- Holds the clamp for four load cables just inside a generator's wall, so that a tug of 200 N outward doesn't reach the terminals.
- Datum: the centre of the cable opening (290 x 56 mm) in the wall's outer face; x along the wall, y inward, z up.
- Clamp: a plastic block 230 mm long and 20 mm wide, centred on y = 38, with its underside at z = -25. Two M8 x 60 screws come down through it at x = ±58, their heads at z = 25. Nobody can hold a nut below.
- Wall panel: a 2 mm steel sill, top at z = -110, from y = 2 to 60.
- Bolts that hold the sill down have 13 mm heads at x = ±150, y = 42, and must stay reachable.
- Damp, road dirt. 200 a year.

The clamp has to stand 85 mm above the sill, with bolt heads left free underneath. A small table does that: a strip of S235, 40 x 6 mm, laser cut and bent down at both ends, then welded to the sill and powder coated with it.

The legs stand 360 mm apart over their outsides. Their inner faces, at x = ±174, leave about 16 mm beside each bolt head, and the space under the top is open to a spanner. The strip lies between y = 18 and 58, so both legs land on the sill.

No nut can be held, so the top is tapped M8; 6 mm gives nearly five turns of thread.

A 200 N tug acts 110 mm above the feet: 11 N m a leg, and 11,000 / (6 x 40² / 6) = 7 N/mm². The legs are not the weak place. The 2 mm sill under the welds is, and a pull test has to prove it.

The part in build123d (millimetres):

```python
"""Cleat bracket. Stands in the sill behind the cable opening, and takes the pull of the load cables off the terminals.
Here y = 0 is the middle of the clamp, 38 inward from the brief's datum; x and z are the brief's."""

from build123d import *

SHEET = 2
SIDES = (-1, 1)  # both ways along x
UP = (0, 0, 1)
AFT = (1, 0, 0)
FAR = (0, 1, 0)
SKID_TOP = 440
FLAP_Z = 552
BREAKER_POLE = 58
CLEAT = (230, 20, 25)
CLEAT_SPAN = 360
CLEAT_T = 6
CUT = Mode.SUBTRACT


def outline(*corners):
    """A polygon; a third number rounds that corner."""
    with BuildSketch() as sketch:
        turn = sum(a[0] * b[1] - a[1] * b[0] for a, b in zip(corners, corners[1:] + corners[:1]))
        Polygon(*[c[:2] for c in corners][::1 if turn > 0 else -1], align=None)
        for radius in sorted({c[2] for c in corners if len(c) > 2}):
            spots = [Vector(c[:2]) for c in corners if c[2:] == (radius,)]
            fillet([v for v in sketch.vertices() if any((Vector(v) - s).length < 1e-4 for s in spots)], radius)
    return sketch.sketch


def rounds(centres, diameter, bore=0):
    with BuildSketch() as sketch:
        with Locations(*centres):
            Circle(diameter / 2)
            if bore:
                Circle(bore / 2, mode=CUT)
    return sketch.sketch


def bent(points, thickness, radius=None):
    """The section of a folded strip, whose metal lies to the left of the line through the points."""
    radius, spots = radius or thickness, [Vector(p) for p in points]
    ways = [(b - a).normalized() for a, b in zip(spots, spots[1:])]
    lefts = [Vector(-w.Y, w.X) for w in ways]
    one, other = [], []
    for spot, a, b in zip(spots, lefts[:1] + lefts, lefts + lefts[-1:]):
        back, turn = spot + (a + b) * (thickness / (1 + a.dot(b))), a.cross(b).Z
        radii = ((), ()) if abs(turn) < 1e-9 else ((radius + thickness,), (radius,))[::1 if turn > 0 else -1]
        one.append((spot.X, spot.Y, *radii[0]))
        other.append((back.X, back.Y, *radii[1]))
    return outline(*one, *other[::-1])


def prism(axis, sketch, start, end, mode=Mode.ADD):
    plane, way = {"X": (Plane.YZ.offset(start), AFT), "Y": (Plane.XZ.offset(-start), FAR), "Z": (Plane.XY.offset(start), UP)}[axis]
    return extrude(plane * sketch, amount=end - start, dir=way, mode=mode)


def holes(axis, centres, diameter, start, end):
    prism(axis, rounds(centres, diameter), start, end, CUT)


def fold(axis, points, start, end, thickness=SHEET, radius=None):
    prism(axis, bent(points, thickness, radius), start, end)


CLEAT_SCREWS = [(k * BREAKER_POLE, 0) for k in SIDES]

half, foot, top = CLEAT_SPAN / 2, SKID_TOP + SHEET - FLAP_Z, -CLEAT[2]
with BuildPart() as part:
    fold("Y", [(half, foot), (half, top), (-half, top), (-half, foot)], -CLEAT[1], CLEAT[1], CLEAT_T)
    holes("Z", CLEAT_SCREWS, 8, top - CLEAT_T, top)

result = part.part
```
